Closing the top of a quadcopter's folding arm, this half keeps the motor down and covers its two 0.5 mm leads, which come up a 1.9 mm wide duct in the lower half, between motor and pivot, and leave sideways beside the pivot. With lengths from the pivot axis and heights from the ground, it turns on a 3 mm post under a face at 22.05 mm and meets the lower half at 19.8 mm; the 6 mm motor stands 15.7 mm out with its front face at 25.2 mm and a 2.2 mm nose above that, the propeller's 2.7 mm hub end is at 26.4 mm and its blades pass at 27.2 mm; the lower half offers six pockets 1.3 × 0.5 × 0.9 mm at 5, 7.3 and 9.6 mm, 1.6 mm either side of centre, and outboard a 1.4 mm wide barb that stands 0.55 mm off a 3.8 mm radius, with its catch face at 17 mm. Landings bend the arm with 5 N at the motor, and a finger there may push it with 10 N against the shells' stops, which the arm's sides, 4.7 mm apart, meet when open and when folded; the yearly need is 800,000, without slides or screws.

With no screws allowed, the cap snaps on, so I mould it in PA6. A strap 0.6 mm thick reaches down over the seam, and its eye catches under the barb. It must spring out about 0.5 mm. The pod wall is notched behind it, which gives its legs 3.8 mm of free length and keeps the strain near 3 %.

Six keys, 0.02 mm longer than their pockets, stop the halves sliding on each other, so they bend as one beam instead of two thin ones. Only this half is notched for the leads, 0.6 mm high beside the root ring.

The roof sits 0.2 mm above the motor and has a 4.2 mm hole for the motor's nose. Its top at 26 mm leaves about 1.2 mm under the blades. Two windows at the can's head open upward, so the mould pulls straight. A small nick on each side of the seam lets a blade part the halves.

CAD program (CadQuery, mm):

```python
"""Arm cap. Upper half of an arm, with the cap that keeps the motor down and the strap that snaps onto the pod."""

import math
import cadquery as cq

POST_D = 3
POST_PLAY = 0.1
TONGUE_W = 2.1
TONGUE_SLIT = 0.3
ARM, ARM_W, ARM_WALL, ARM_EDGE = 15.7, 4.7, 0.7, 0.4
ARM_SEAM = 19.8
ARM_TOP = 22
CHANNEL_W = TONGUE_W + 2 * TONGUE_SLIT
WIRE_GAP_R, WIRE_GAP_H = 3.5, 0.6  # the leads leave side by side, through the cap's walls only
KEY_XS, KEY_SIZE, KEY_TIGHT = (5, 7.3, 9.6), (1.3, 0.5, 0.8), 0.02
PRY_X, PRY_SIZE = 11.2, (0.7, 0.6, 0.3)  # a nick in the seam, for parting the halves
POD_R = 3.8
POD_TOP = 26
POD_DRAFT = 0.6
CAP_HOLE, CAP_EDGE = 4.2, 0.5
TOP_WINDOW_W, TOP_WINDOW_Z = 2.7, 22.7
BLOCK_W, BLOCK_STEPS = 4.2, ((5.3, 25.4), (6.3, 23.2))  # on the pod's inboard side: reach and top
STRAP_W, STRAP_T, STRAP_TOP, STRAP_BOTTOM, STRAP_GAP = 3, 0.6, 20.9, 16.2, 0.03
STRAP_ROOT, STRAP_SLIT = 20.7, 0.4  # the wall is notched behind the strap, so that its legs bend by 3 % only
BARB_W = 1.4
BARB_Z = 17
CATCH_PLAY = 0.1  # under the barb, so that the strap clicks home
MOTOR_D = 6
MOTOR_TOP = 25.2  # the can's front face
SEAT_PLAY, HEAD_ROOM = 0.05, 0.2  # round and over the can


def tan(angle):
    return math.tan(math.radians(angle))


def level(z):
    return cq.Workplane("XY", origin=(0, 0, z))


def beam_half(outside):
    """One half of the arm, from its seam to the height given: root ring and channel."""
    high = outside - ARM_SEAM
    beam = (
        level(ARM_SEAM)
        .moveTo(0, ARM_W / 2)
        .threePointArc((-ARM_W / 2, 0), (0, -ARM_W / 2))
        .lineTo(ARM, -ARM_W / 2)
        .lineTo(ARM, ARM_W / 2)
        .close()
        .extrude(high)
        .faces(">Z").edges().chamfer(ARM_EDGE)
    )
    channel = (
        level(ARM_SEAM).center(ARM / 2, 0).rect(ARM, CHANNEL_W).extrude(high - ARM_WALL)
        .cut(level(ARM_SEAM).circle(ARM_W / 2).extrude(high))
    )
    return beam.cut(channel)


KEY_PLACES = [(x, s * (CHANNEL_W + KEY_SIZE[1]) / 2, ARM_SEAM) for x in KEY_XS for s in (1, -1)]


def cap_room():
    """Inside of the upper pod: the can's head, and the hollow of the block over the duct."""
    r, roof = MOTOR_D / 2 + SEAT_PLAY, MOTOR_TOP + HEAD_ROOM
    room = (
        cq.Workplane("XZ")
        .polyline([(0, ARM_SEAM), (r + 0.17, ARM_SEAM), (r + 0.05, ARM_SEAM + 0.3), (r, roof), (0, roof)])
        .close()
        .revolve(360, (0, 0, 0), (0, 1, 0))
    )
    for reach, top in BLOCK_STEPS:
        room = room.union(
            level(ARM_SEAM)
            .center(-(reach - ARM_WALL) / 2, 0)
            .rect(reach - ARM_WALL, CHANNEL_W)
            .extrude(top - ARM_WALL - ARM_SEAM, taper=1)
        )
    return room.translate((ARM, 0, 0))


pod_h = POD_TOP - ARM_SEAM
cap = (
    cq.Workplane(obj=cq.Solid.makeCone(POD_R, POD_R - pod_h * tan(POD_DRAFT), pod_h, cq.Vector(0, 0, ARM_SEAM)))
    .faces(">Z").edges().fillet(CAP_EDGE)
)
for reach, top in BLOCK_STEPS:
    cap = cap.union(
        level(ARM_TOP - ARM_WALL)
        .center(-reach / 2, 0)
        .placeSketch(cq.Sketch().rect(reach, BLOCK_W).vertices().fillet(0.4))
        .extrude(top - ARM_TOP + ARM_WALL, taper=1)
    )

# two windows at the can's head, open upward
window = cq.Sketch().trapezoid(TOP_WINDOW_W - 2 * 4 * tan(2), 4, 92).vertices("<Y").fillet(0.7)
windows = (
    cq.Workplane("XZ", origin=(0, 0, TOP_WINDOW_Z + 2))
    .placeSketch(window)
    .extrude(POD_R + 1, both=True)
    .cut(cq.Workplane(obj=cq.Solid.makeCone(MOTOR_D / 2, MOTOR_D / 2 - 0.1, 5, cq.Vector(0, 0, TOP_WINDOW_Z - 0.5))))
)
cap = cap.cut(windows)

# strap: two legs and a bar that catches under the barb
inner, leg = POD_R + STRAP_GAP, (STRAP_W - BARB_W) / 2 - 0.1
cap = cap.cut(
    level(ARM_SEAM).center(POD_R, 0).rect(3, STRAP_W + 2 * STRAP_SLIT).extrude(STRAP_ROOT - ARM_SEAM)
)
strap = (
    cq.Workplane("XZ")
    .polyline([
        (inner, STRAP_BOTTOM + 0.3), (inner + 0.25, STRAP_BOTTOM), (inner + STRAP_T, STRAP_BOTTOM),
        (inner + STRAP_T - 0.04, STRAP_TOP), (inner - 0.7, STRAP_TOP + 1.6), (inner - 0.7, STRAP_ROOT),
        (inner, STRAP_ROOT),
    ])
    .close()
    .extrude(STRAP_W / 2, both=True)
)
eye = level(BARB_Z - CATCH_PLAY).center(POD_R, 0).rect(3, STRAP_W - 2 * leg).extrude(8)
cap = cap.union(strap.cut(eye))
cap = cap.cut(level(MOTOR_TOP).circle(CAP_HOLE / 2).extrude(POD_TOP - MOTOR_TOP))

key = (
    cq.Workplane("XY")
    .rect(KEY_SIZE[0] + KEY_TIGHT, KEY_SIZE[1])
    .extrude(-KEY_SIZE[2])
    .faces("<Z").edges().chamfer(0.15)
)

arm = beam_half(ARM_TOP).union(cap.translate((ARM, 0, 0))).cut(cap_room())
gap = (
    level(ARM_SEAM)
    .circle(WIRE_GAP_R)
    .circle(ARM_W / 2)
    .extrude(WIRE_GAP_H)
    .faces(">Z").edges().fillet(WIRE_GAP_H / 3)
)
arm = arm.cut(gap)
for place in KEY_PLACES:
    arm = arm.union(key.translate(place))
arm = arm.cut(
    level(ARM_SEAM)
    .pushPoints([(PRY_X, s * ARM_W / 2) for s in (1, -1)])
    .rect(*PRY_SIZE[:2])
    .extrude(PRY_SIZE[2])
)
post_r = (POST_D + POST_PLAY) / 2
arm = arm.cut(level(ARM_SEAM).circle(post_r).extrude(ARM_TOP - ARM_SEAM))
arm = arm.cut(cq.Workplane(obj=cq.Solid.makeCone(post_r + 0.15, post_r, 0.3, cq.Vector(0, 0, ARM_SEAM))))

result = arm
```
